Robot arm base: carries the slewing reducer and passes the cables. Datum: slewing axis, x forward, mounting plane z=0, in mm.

- Below: 650x580 plate with M20 threads at (±285,±200), (±235,±250); 16 mm dowels, 28 proud, at (−283,±248).
- Above: reducer with 300 pilot, face at z=199, eighteen M16 threads on 250 from 10°, 10 mm dowel at (125,0), grease drain at radius 100, −100°.
- On the axis: 90 mm cable tube, its 130 flange under the reducer, four M6 on 112.
- Twelve cables loop inside, above a 488 mm closing sheet (four M6 on 468), and enter a box at x=−322: inlet 70 at z=77.5, M8 screws at y=±78, z=42.5 and 147.5.
- End-stop block 104x240 on z=205, centred at x=−264, M12 screws at ±36,±104.
- Lifting brackets: M16 at (283,±248), (240,±205).

Loads: tilt 20.5 kN m, twist 8 kN m. Rough handling. 1,000 a year.

A hollow, stiff body with faces at many heights suits cast iron, sand cast upright over one core and then milled.

Only four corner feet touch the plate; the underside between them is relieved by 4 mm. Their bolt pads are 45 mm high. With 20.5 kN m toward a corner the most loaded M20 gains 20.5 × 10⁶ × √((235 / 545,800)² + (250 / 410,000)²) = 15.3 kN.

A conical neck, about 20 mm thick, leads up to the deck, which is 31 mm thick under the reducer. The M16 screws go in from below, on a milled ring. A 6 mm deep pilot centres the reducer, so its dowel gets a slot that points at the axis and only sets the angle.

The back is open, up to 124 mm wide and 135 mm high, so the cables can be laid in from outside. Above it the deck runs back to seat the end-stop block. The grease drain turns sideways to a plugged port in the neck.

The seat of the box, round the opening, is milled to x=−322. Cast upright to that size, about 160 mm high without draft, it would tear the sand as the pattern is drawn, and the box would not lie flat. So the cast face starts at x=−330 at the parting and leans in by 1.5°, which leaves 8 mm to mill at its foot and 3.7 mm at its top. The cut also passes over the back of the end-stop block's seat. That is cast at least 1 mm further in, and is trimmed where a casting comes out large, so it can't hold the box off.

The model, in FreeCAD:

```python
"""Base."""

import math
import FreeCAD as App
import Part
from FreeCAD import Vector

X, Y, Z = Vector(1, 0, 0), Vector(0, 1, 0), Vector(0, 0, 1)
ORIGIN = Vector(0, 0, 0)
STOCK = 3  # machining stock on castings
DRAFT = 1.5
LEAD_IN = 0.5
EASY = 0.02
PITCH = {3: 0.5, 4: 0.7, 5: 0.8, 6: 1, 8: 1.25, 10: 1.5, 12: 1.75, 14: 1.5, 16: 2, 20: 2.5, 30: 2}
CLEARANCE = {3: 3.4, 4: 4.5, 5: 5.5, 6: 6.6, 8: 9, 10: 11, 12: 13.5, 16: 17.5, 20: 22}
DOWEL_OUT = 10
DOWEL_FLOAT = 2  # each way along a dowel's slot
ZERO_D, ZERO_DEPTH = 6, 10  # each joint has a gauge hole on both its links; they stand in line at 0, for mastering
PLUG_THREAD = 14
PLUG_L = 10
PASSAGE_D = 8


def circle(pcd, count, start=0.0):
    """Points on a bolt circle."""
    angles = [math.radians(start + k * 360 / count) for k in range(count)]
    return [(pcd / 2 * math.cos(a), pcd / 2 * math.sin(a)) for a in angles]


def corners(x, y):
    return [(x, y), (-x, y), (-x, -y), (x, -y)]


BASE_L, BASE_W, BASE_FLANGE, BASE_PAD = 320, 285, 38, 45  # half sizes, heights
BASE_RELIEF = 4  # between the four feet
BASE_NOTCH, BASE_NOTCH_FLOOR = (282, 330, 45, 95), 30  # a milled flat in the front edge, for a level
BASE_BOLTS = corners(285, 200) + corners(235, 250)
BASE_DOWELS, BASE_DOWEL_D, BASE_DOWEL_L, BASE_DOWEL_IN = [(-283, -248), (-283, 248)], 16, 50, 22
NECK_R, NECK_TOP, DECK_UNDER = 222, 205, 168
BASE_FLOOR_D = 488
BASE_FLOOR_AT = 15
BASE_FLOOR_SCREWS = circle(468, 4, 45)
DUCT_BACK, DUCT_W, DUCT_H = -322, 62, 135
BOX_BOTTOM = 10
BOX_TOP = 235
BOX_SCREWS = [(x, y) for x in (-78, 78) for y in (-80, 25)]
BASE_EARTH = (-240, -205)
POCKET_SCREWS = [(283, 248), (240, 205)]
TUBE_D = 90
TUBE_FLANGE = 130
TUBE_SCREWS = circle(112, 4, 45)
J1_OUTLET_D, J1_OUTLET_R, J1_OUTLET_ANGLE, J1_OUTLET_Z = 10, 100, -100, 184
J1_PIN_X = -264
J1_GUIDE_L = 240
J1_GUIDE_SCREWS = corners(36, 104)
J1_RED_CARRIER_D, J1_RED_OUT = 300, 106
J1_RED_OUT_BOLTS = circle(250, 18, 10)
J1_RED_DOWEL, J1_RED_DOWEL_AT = 10, circle(250, 1)
TABLE_UNDER = 305
HERE = App.Placement()


def on(origin, up, x=None):
    """A work plane at origin, looking along up."""
    x = x or (Y if abs(up.x) > 0.9 else X)
    return App.Placement(origin, App.Rotation(x, up.cross(x), up, "ZXY"))


def flipped(points):
    return [(p[0], -p[1], *p[2:]) for p in points]


def outline(points):
    """A flat face through (x, y) or (x, y, corner radius)."""
    ends, edges = [], []
    for k, point in enumerate(points):
        here, radius = Vector(*point[:2]), point[2] if len(point) > 2 else 0
        back, ahead = [(Vector(*points[(k + s) % len(points)][:2]) - here).normalize() for s in (-1, 1)]
        half = back.getAngle(ahead) / 2
        run = radius / math.tan(half)
        middle = here + (back + ahead).normalize() * (radius / math.sin(half) - radius) if radius else None
        ends.append((here + back * run, middle, here + ahead * run))
    for (start, middle, end), following in zip(ends, ends[1:] + ends[:1]):
        if middle is not None:
            edges.append(Part.Arc(start, middle, end).toShape())
        if (following[0] - end).Length > 1e-6:
            edges.append(Part.LineSegment(end, following[0]).toShape())
    return Part.Face(Part.Wire(edges))


def oblong(x0, x1, y0, y1, radius=0):
    return [(x0, y0, radius), (x1, y0, radius), (x1, y1, radius), (x0, y1, radius)]


def centred(length, width, radius=0):
    return oblong(-length / 2, length / 2, -width / 2, width / 2, radius)


def slab(points, z0, z1, place=HERE):
    solid = outline(points).translated(Vector(0, 0, z0)).extrude(Vector(0, 0, z1 - z0))
    return solid.transformed(place.toMatrix())


def spin(profile, place=HERE):
    """Revolves (radius, height) or (radius, height, corner radius) about the plane's normal."""
    # the seam lies at the back, where the cable duct cuts it away
    face = outline(profile).rotated(ORIGIN, X, 90).rotated(ORIGIN, Z, 180)
    return face.revolve(ORIGIN, Z, 360).transformed(place.toMatrix())


def inset(points, by):
    """The same outline, smaller all round."""
    line = [Vector(*p[:2]) for p in points]
    hand = math.copysign(1, sum(a.cross(b).z for a, b in zip(line, line[1:] + line[:1])))
    out = []
    for k, point in enumerate(points):
        before, after = [Z.cross(line[(j + 1) % len(line)] - line[j]).normalize() * hand for j in (k - 1, k)]
        moved = line[k] + (before + after) * (by / (1 + before.dot(after)))
        radius = point[2] if len(point) > 2 else 0
        out.append((moved.x, moved.y, radius and max(radius - math.copysign(by, before.cross(after).z * hand), 1)))
    return out


def drafted(points, height, place=HERE, edge=0):
    """A solid that narrows from the plane to height, on either side of it, with a rounded far edge."""
    if height < 0:
        return drafted(flipped(points), -height, place * App.Placement(ORIGIN, App.Rotation(X, 180)), edge)
    solid = lofted([(0, points), (height, inset(points, height * math.tan(math.radians(DRAFT))))], ruled=True)
    if edge:
        solid = solid.makeFillet(edge, [e for e in solid.Edges if e.CenterOfMass.z > height - 0.01])
    return solid.transformed(place.toMatrix())


def faced(place, d=0, inner=0, points=None, above=STOCK + 0.5):
    """Mills flat down to the plane, inside a circle or a rounded oblong (x0, x1, y0, y1)."""
    if points:
        return slab(oblong(*points, 10), 0, above, place)
    return spin(oblong(inner / 2, d / 2, 0, above), place)


def bored(place, d, depth):
    """A round seat with a lead-in."""
    return spin([(0, -depth), (d / 2, -depth), (d / 2, -LEAD_IN), (d / 2 + LEAD_IN, 0), (0, 0)], place)


def drilled(place, points, d, depth):
    holes = [Part.makeCylinder(d / 2, depth, Vector(x, y, -depth)) for x, y in points]
    return Part.makeCompound(holes).transformed(place.toMatrix())


def cleared(place, points, screw, depth):
    """Clearance holes for a screw."""
    return drilled(place, points, CLEARANCE[screw], depth)


def tapped(place, points, screw, depth):
    core, end = screw - PITCH[screw], -depth - 2 * PITCH[screw]
    hole = spin([(0, 0), (screw / 2, 0), (screw / 2, -depth), (core / 2, -depth), (core / 2, end), (0, end)])
    return Part.makeCompound([hole.translated(Vector(x, y, 0)) for x, y in points]).transformed(place.toMatrix())


def dowel_slot(place, point, d, depth=DOWEL_OUT + 1):
    """The pilot centres the joint and the dowel only clocks it, so the slot points at the axis. Both are cut in one set-up."""
    x, y = point
    turned = App.Placement(Vector(x, y, 0), App.Rotation(Z, math.degrees(math.atan2(y, x))))
    return slotted(place * turned, d + 2 * DOWEL_FLOAT, d + EASY, depth)


def zero_hole(at, out):
    return drilled(on(at, out), [(0, 0)], ZERO_D, ZERO_DEPTH)


def grease_port(place, reach, passage=PASSAGE_D):
    """A place, and how deep its passage is drilled from there."""
    return [tapped(place, [(0, 0)], PLUG_THREAD, PLUG_L + 3), drilled(place, [(0, 0)], passage, reach)]


def slotted(place, length, width, depth):
    """A round-ended slot along the plane's x."""
    return slab(centred(length, width, width / 2), -depth, 0, place)


def lofted(sections, ruled=False):
    """A solid through (height, outline) pairs."""
    return Part.makeLoft([outline(points).OuterWire.translated(Vector(0, 0, z)) for z, points in sections], True, ruled)


def base_room():
    parting = on(Vector(0, 0, BASE_RELIEF), Z)
    room = spin([(0, BASE_RELIEF), (252, BASE_RELIEF), (248, 34), (NECK_R - 20, 124), (NECK_R - 23, DECK_UNDER - STOCK, 20), (TUBE_D / 2 - 3, DECK_UNDER - STOCK), (TUBE_D / 2 - 5, 230), (0, 230)])
    room = room.fuse(drafted(oblong(DUCT_BACK - 60, -150, -DUCT_W, DUCT_W, 20), DUCT_H - BASE_RELIEF, parting, edge=15))
    room = room.fuse(drafted(oblong(DUCT_BACK + 28, -130, -100, 100, 20), DECK_UNDER - 8 - BASE_RELIEF, parting, edge=15))  # under the J1 stop
    room = room.removeSplitter()
    for x, y in BASE_FLOOR_SCREWS:
        room = room.cut(drafted(oblong(-13, 30, -13, 13, 10), 90, on(Vector(x, y, BASE_FLOOR_AT - STOCK), Z, Vector(x, y, 0))))
    return room.removeSplitter()


def base_casting():
    parting = on(Vector(0, 0, BASE_RELIEF), Z)
    corner = [(BASE_L - 4, 135, 15), (BASE_L, 150, 15), (BASE_L, BASE_W - 35, 15), (BASE_L - 35, BASE_W, 15), (195, BASE_W, 15), (180, BASE_W - 4, 15)]
    base = drafted([(sx * x, sy * y, r) for sx, sy in corners(1, 1) for x, y, r in corner[:: sx * sy]], BASE_FLANGE - BASE_RELIEF, parting, edge=4)
    parts = [spin([(0, 20), (276, 20), (275, BASE_FLANGE + 1), (268, BASE_FLANGE + 3, 10), (NECK_R - 4, 128, 170), (NECK_R - 7, NECK_TOP + STOCK, 6), (0, NECK_TOP + STOCK)])]
    seat = [(205, 278, 12), (205, 200, 12), (255, 165, 12), (313, 165, 12), (313, 246, 12), (281, 278, 12)]
    for sx, sy in corners(1, 1):
        for height in (BASE_PAD + STOCK - BASE_RELIEF, -STOCK - BASE_RELIEF):
            parts.append(drafted([(sx * x, sy * y, r) for x, y, r in seat], height, parting))
        parts.append(lofted([(30, oblong(sx * 110 - 14, sx * 110 + 14, *sorted((sy * 150, sy * 278)), 7)),
                             (190, oblong(sx * 110 - 10, sx * 110 + 10, *sorted((sy * 160, sy * 200)), 7))]))
    parts.append(drafted(oblong(DUCT_BACK - 8, -150, -100, 100, 12), DUCT_H + 30, parting, edge=6))  # seat of the cable box; its draft leaves over STOCK at the top
    parts.append(drafted(oblong(DUCT_BACK + 1, -150, -J1_GUIDE_L / 2 - 7, J1_GUIDE_L / 2 + 7, 12), NECK_TOP + STOCK - BASE_RELIEF, parting, edge=2))  # seat of the J1 stop
    for part in parts:
        base = base.fuse(part).removeSplitter()
    base = base.cut(base_room())
    base = base.cut(spin([(0, J1_FOOT - 1), (98, J1_FOOT - 1), (100, J1_FOOT + STOCK), (146, J1_FOOT + STOCK), (147, 220), (0, 220)]))
    return base.removeSplitter()


BOX_PLACE = on(Vector(DUCT_BACK, 0, (BOX_TOP + BOX_BOTTOM) / 2), -X, -Y)
J1_FOOT = TABLE_UNDER - J1_RED_OUT
J1_GUIDE_PLACE = on(Vector(J1_PIN_X, 0, NECK_TOP), Z)
J1_OUTLET = circle(2 * J1_OUTLET_R, 1, J1_OUTLET_ANGLE)
J1_ZERO = Vector(math.cos(math.radians(15)), math.sin(math.radians(15)), 0)
BASE_PORT = App.Placement(ORIGIN, App.Rotation(Z, J1_OUTLET_ANGLE)) * on(Vector(NECK_R - 6, 0, J1_OUTLET_Z), X)


def make_base():
    base = base_casting()
    feet = [(*sorted((sx * 200, sx * 320)), *sorted((sy * 160, sy * 285))) for sx, sy in corners(1, 1)]
    bottom = on(ORIGIN, -Z)
    lugs = on(Vector(0, 0, BASE_FLOOR_AT), -Z)
    under = on(Vector(0, 0, DECK_UNDER), -Z)
    deck = on(Vector(0, 0, NECK_TOP), Z)
    reducer = on(Vector(0, 0, J1_FOOT), Z)
    pads = on(Vector(0, 0, BASE_PAD), Z)
    cuts = [
        *[faced(bottom, points=foot, above=STOCK + 1) for foot in feet],
        drilled(bottom, flipped(BASE_DOWELS), BASE_DOWEL_D, BASE_DOWEL_L - BASE_DOWEL_IN + 2),  # dowel holes
        faced(lugs, BASE_FLOOR_D + 6, 430),  # lugs for the floor
        tapped(lugs, BASE_FLOOR_SCREWS, 6, 14),
        faced(under, 284, 216),  # screw seats under the deck
        faced(under, TUBE_FLANGE + 6, TUBE_D - 20),  # cable tube face
        cleared(under, J1_RED_OUT_BOLTS, 16, NECK_TOP - DECK_UNDER),
        tapped(under, TUBE_SCREWS, 6, 12),
        bored(under, TUBE_D, NECK_TOP - DECK_UNDER - 5),  # cable tube seat
        faced(deck, 2 * NECK_R - 6, 286, above=6.5),  # deck
        faced(reducer, 291, 190),  # J1 reducer face
        bored(deck, J1_RED_CARRIER_D, NECK_TOP - J1_FOOT),  # J1 reducer pilot
        *[dowel_slot(reducer, point, J1_RED_DOWEL) for point in flipped(J1_RED_DOWEL_AT)],
        drilled(reducer, J1_OUTLET, PASSAGE_D, J1_FOOT - J1_OUTLET_Z - 1),  # grease outlet
        *grease_port(BASE_PORT, NECK_R - J1_OUTLET_R, J1_OUTLET_D),
        faced(J1_GUIDE_PLACE, points=(-62, 120, -J1_GUIDE_L / 2 - 10, J1_GUIDE_L / 2 + 10)),  # seat of the J1 stop
        tapped(J1_GUIDE_PLACE, J1_GUIDE_SCREWS, 12, 27),
        zero_hole(J1_ZERO * (NECK_R - 4) + Z * J1_OUTLET_Z, J1_ZERO),
        *[faced(pads, points=foot, above=11) for foot in feet],  # bolt pads
        faced(on(Vector(0, 0, BASE_NOTCH_FLOOR), Z), points=BASE_NOTCH, above=BASE_FLANGE - BASE_NOTCH_FLOOR + 1),  # flat for a level
        cleared(pads, BASE_BOLTS, 20, BASE_PAD),
        tapped(pads, POCKET_SCREWS + flipped(POCKET_SCREWS), 16, 29),  # M16 threads for the fork pockets
        tapped(pads, [BASE_EARTH], 8, 16),
        faced(BOX_PLACE, points=(-135, 135, -122, 82), above=9),  # seat of the cable box, and whatever stands proud beside it
        tapped(BOX_PLACE, BOX_SCREWS, 8, 16),
    ]
    for tool in cuts:
        base = base.cut(tool)
    return base.removeSplitter()


result = make_base()
Part.show(result)
```
